This plate closes the leg drive of a small walking toy from below and holds the lower ends of everything upright in it. Heights are above the play floor, radii from the drive shaft, angles from the front leg. Four chassis posts, 5.2 mm thick and cored for 2.2 mm tapping screws, end at 22.0 mm (radius 29.5, at ±38° and ±142°). Four 2 mm guide pins end at 14.6 mm (radius 16.3, ±30° and ±150°). Four leg posts turn on 3.8 mm journals that reach from 22.5 down to 18.6 mm (radius 32, ±60° and ±120°). The shaft's 5.4 mm journal ends at 12.0 mm and presses down with 7.4 N, 58 N if a leg jams; flat sliders move just above 17.4 mm. Chassis and plate may shrink differently. Stay 5 mm clear of the floor and within 40 mm of the shaft. 200,000 a year.

The plate has to centre itself on eight uprights although two mouldings never shrink quite alike. So each post and each guide pin sits in a radial slot, 0.3 mm longer than wide. Each slot gives way along its radius and holds across it, and together they keep the shaft bearing in the middle.

I mould it in ABS. A dish with a 1.6 mm floor carries the bearing, a blind bore 5 mm deep whose floor at 12.0 mm takes the thrust. Four hollow lobes reach out from the dish, each to one leg post and one chassis post, with a rib between the two bosses. The leg bores are 4.0 mm, for free turning on 3.8 mm journals.

The bosses round the guide pins end at 17.4 mm, so they also carry the sliders. Screws enter from below, with their heads sunk in recesses.

The part in CadQuery (millimetres):

```python
"""Bottom plate."""

from math import cos, radians, sin, tan
import cadquery as cq

WALL = 1.6
DRAFT = 1.0
FINE_DRAFT = 0.6
LEAD_IN = 0.3
SLOT_PLAY = 0.3  # a locating slot is this much longer than wide
CLEAR_D = 2.5
RECESS_D = 4.8
BOSS_D = 4.6
PIN_FREE = 2.15
PLAY = 0.16
SKIRT_FOOT = 37.0
POST_R, POST_ANGLES, POST_D, POST_FOOT, POST_SEAT = 29.5, (38, 142, 218, 322), 5.2, 22.0, 1.8
DISH_R, DISH_FOOT, DISH_TOP, PEG_FOOT, LOBE_FOOT, LOBE_TOP = 20.5, 10.0, 15.8, 6.5, (12.2, 15.2), 17.2
SIDE_HIPS = (60, 120, 240, 300)
HIP_R = 32.0
HIP_FOOT = 22.4
HIP_D, HIP_BOSS = 3.8, 7.2
HUB_D = 5.4
ECCENTRIC_FOOT = 12.0
GUIDE_R = 16.3
GUIDE_ANGLES = (30, 210)
SLIDER_FOOT = 17.4
Z = cq.Vector(0, 0, 1)


def polar(r, angle, z=0):
    return cq.Vector(r * cos(radians(angle)), r * sin(radians(angle)), z)


def slope(angle):
    return tan(radians(angle))


def rod(at, way, d, length, draft=0.0):
    """A peg, boss or hole that starts with diameter d and narrows by its draft."""
    at = cq.Vector(at)
    if draft:
        solid = cq.Solid.makeCone(d / 2, d / 2 - length * slope(draft), length, at, way)
    else:
        solid = cq.Solid.makeCylinder(d / 2, length, at, way)
    return cq.Workplane(obj=solid)


def lead_in(at, way, d):
    """The chamfered mouth of a bore that runs from at along way."""
    return rod(at, way, d + 2 * LEAD_IN, 2 * LEAD_IN, 45)


def slot(a, b, width, z, depth, draft=0.0):
    """A round-ended slot or rib from a to b."""
    middle, run = (a + b) * 0.5, b - a
    plane = cq.Plane(origin=(middle.x, middle.y, z), xDir=(run.x, run.y, 0), normal=(0, 0, 1))
    return cq.Workplane(plane).slot2D(run.Length + width, width).extrude(depth, taper=draft)


def locating_slot(at, along, d, depth, draft=0.0):
    """A seat with a chamfered mouth that holds a pin across, and leaves it room along, for the scatter of shrinkage."""
    a, b = (at + along.normalized() * (end * SLOT_PLAY / 2) for end in (-1, 1))
    seat = slot(a, b, d, at.z, -depth, draft)
    return seat.union(slot(a, b, d + 2 * LEAD_IN, at.z, -2 * LEAD_IN, 45))


def guides():
    return [polar(GUIDE_R, a) for angle in GUIDE_ANGLES for a in (angle, 180 - angle)]


def lobe_outline(hip, post, z=DISH_TOP, inset=0.0):
    """A lobe of the bottom plate joins a hip and a post to the dish."""
    spread = 1 if hip > post else -1
    points = [polar(DISH_R - 6, hip + 14 * spread), polar(HIP_R + 3.6, hip + 6.2 * spread), polar(POST_R + 4.2, post - 7 * spread),
              polar(DISH_R - 6, post - 22 * spread)]
    points = points[::-spread]  # anticlockwise
    # in and out again rounds the corners
    return cq.Workplane("XY", origin=(0, 0, z)).polyline(points).close().offset2D(-3).offset2D(3 - inset)


hub, boss = ECCENTRIC_FOOT, SLIDER_FOOT - 0.4


def bowl(rise):
    low, high = LOBE_FOOT
    points = [(0, low + rise), (DISH_R - 4, low + rise), (HIP_R + 6, high + rise), (HIP_R + 6, SKIRT_FOOT), (0, SKIRT_FOOT)]
    return cq.Workplane("XZ").polyline(points).close().revolve(360, (0, 0, 0), (0, 1, 0))


plate = rod((0, 0, DISH_TOP), -Z, 2 * DISH_R, DISH_TOP - DISH_FOOT, 6).faces("<Z").edges().fillet(3)

for hip, post in zip(SIDE_HIPS, POST_ANGLES):
    lobe = lobe_outline(hip, post).extrude(LOBE_TOP - DISH_TOP, taper=DRAFT)
    lobe = lobe.union(lobe_outline(hip, post).extrude(DISH_FOOT - DISH_TOP, taper=DRAFT))
    pocket = (
        lobe_outline(hip, post, DISH_TOP + 3, 1.4)
        .extrude(-10, taper=DRAFT)
        .intersect(bowl(1.4))
        .cut(rod((0, 0, DISH_FOOT), Z, 2 * DISH_R + 0.7, 12, DRAFT))
    )
    lobe = lobe.cut(pocket)
    lobe = lobe.union(slot(polar(HIP_R, hip), polar(POST_R, post), 1.6, DISH_TOP - 1.4, 7, FINE_DRAFT))
    for at, d, top in ((polar(HIP_R, hip, DISH_TOP), HIP_BOSS, HIP_FOOT), (polar(POST_R, post, DISH_TOP), POST_D + 2.6, POST_FOOT + POST_SEAT)):
        lobe = lobe.union(rod(at, Z, d, top - DISH_TOP, DRAFT)).union(rod(at, -Z, d, 2.9))
    plate = plate.union(lobe.intersect(bowl(0)))

hollow = (
    rod((0, 0, DISH_TOP + 4), -Z, 2 * (DISH_R - WALL + 0.4), DISH_TOP + 4 - DISH_FOOT - WALL, 6)
    .faces("<Z").edges().fillet(1.4)
)
plate = (
    plate.cut(hollow)
    .union(rod((0, 0, DISH_FOOT), -Z, 4.4, DISH_FOOT - PEG_FOOT, DRAFT))
    .union(rod((0, 0, DISH_FOOT + 1), Z, HUB_D + 3.2, boss - DISH_FOOT - 1, DRAFT))
    .cut(rod((0, 0, hub), Z, HUB_D + 0.08, 7, -FINE_DRAFT))  # lower bearing of the main shaft; its floor takes the legs' thrust
    .cut(lead_in((0, 0, boss), -Z, HUB_D + 0.2))
    .cut(rod((0, 0, hub), -Z, 2.0, hub - PEG_FOOT - 1.4, DRAFT))
)

for at in guides():  # these steady the guide pins, and the sliders lie on them
    plate = plate.union(slot(at * 0.98, at * 1.03, BOSS_D, DISH_FOOT + WALL - 0.2, SLIDER_FOOT - DISH_FOOT - WALL + 0.2, FINE_DRAFT))
    plate = plate.cut(locating_slot(at + Z * SLIDER_FOOT, at, PIN_FREE, SLIDER_FOOT - DISH_FOOT - WALL, FINE_DRAFT))

for angle in SIDE_HIPS:
    at = polar(HIP_R, angle, HIP_FOOT)
    plate = plate.cut(rod(at, -Z, HIP_D + PLAY + 0.04, HIP_FOOT - DISH_TOP - 0.6, FINE_DRAFT))
    plate = plate.cut(lead_in(at, -Z, HIP_D + PLAY + 0.04))

for angle in POST_ANGLES:  # four radial slots centre the plate on the posts
    plate = (
        plate.cut(locating_slot(polar(POST_R, angle, POST_FOOT + POST_SEAT), polar(1, angle), POST_D + 0.15, POST_SEAT))
        .cut(rod(polar(POST_R, angle, POST_FOOT), -Z, CLEAR_D, 3))
        .cut(rod(polar(POST_R, angle, POST_FOOT - WALL), -Z, RECESS_D - 0.2, 10, -DRAFT))
    )

result = plate
```
